A control cabinet stands on a plinth. Design the long member that forms its front, and turned round also its back.

- The cabinet's floor is a 2 mm sheet, 1,650 mm wide and 500 mm deep. It is welded on top and must lie 170 mm above the shop floor.
- End plates, 3 mm thick and 170 mm high, close the plinth at both ends, flush with the sheet's 1,650 mm.
- The loaded cabinet weighs up to 500 kg, shared by two members.
- The cabinet is tall and shallow and must not tip when its doors are open: two M12 floor anchors for each member.
- The outer face is visible and gets kicked.
- Indoors, 5 to 40 °C.

We need 40 a year.

The member has to carry a sheet above, stand flat below and show a clean face. A channel does this from one piece: 3 mm DC01 sheet, laser-cut, bent twice and, once welded to its neighbours, powder-coated.

It is 170 mm high and 1,644 mm long, so it fits between the two 3 mm end plates. Half of 500 kg is 2.5 kN; on a 3 mm wall of that length it gives 0.5 MPa. The thickness is there for kicks and for the anchors, not for weight.

Both flanges are 50 mm wide and point inward. The upper one is a seat for the floor sheet. The lower one has two 14 mm holes, 725 mm from the middle and 30 mm behind the face, where a washer clears the bend. Near the ends they hold best against twisting.

Between closed end plates no spanner would reach the anchors once the floor sheet is welded on. Openings in the floor sheet straight above them would meet the channel's upper flange. The end plates' designer is therefore asked for two openings in each plate, 140 mm wide and 100 mm high, their centres 85 mm above the shop floor and 85 mm in from the front and back faces. The anchors lie 100 mm inside, within reach of a socket and ratchet.

No drill stands upright under the floor sheet. The shop floor is therefore marked through the channels' holes and drilled with the cabinet moved aside. Drop-in anchors end flush with the floor, so the cabinet slides back over them, and their M12 bolts go in through the end plates' openings. The model below holds only the channel.

CAD program (CadQuery, mm):

```python
"""Plinth channel."""

import cadquery as cq

ANCHOR_HOLE = 14
CABINET_WIDTH = 1650
PLINTH = 170
PLINTH_SHEET = 3
PLINTH_FLANGE = 50
PLINTH_ANCHOR = (725, 30)

HALF = CABINET_WIDTH / 2


def make_plinth_channel():
    channel = (
        cq.Workplane("YZ")
        .polyline([
            (PLINTH_FLANGE, PLINTH),
            (0, PLINTH),
            (0, 0),
            (PLINTH_FLANGE, 0),
            (PLINTH_FLANGE, PLINTH_SHEET),
            (PLINTH_SHEET, PLINTH_SHEET),
            (PLINTH_SHEET, PLINTH - PLINTH_SHEET),
            (PLINTH_FLANGE, PLINTH - PLINTH_SHEET),
        ])
        .close()
        .extrude(HALF - PLINTH_SHEET, both=True)
    )
    # inside radius of the bends, then the outside radius
    channel = channel.edges("|X and >>Y[1]").fillet(PLINTH_SHEET)
    channel = channel.edges("|X and <Y").fillet(2 * PLINTH_SHEET)

    anchor_holes = (
        cq.Workplane("XY")
        .pushPoints([(s * PLINTH_ANCHOR[0], PLINTH_ANCHOR[1]) for s in (-1, 1)])
        .circle(ANCHOR_HOLE / 2)
        .extrude(PLINTH_SHEET)
    )
    return channel.cut(anchor_holes)


result = make_plinth_channel()
```
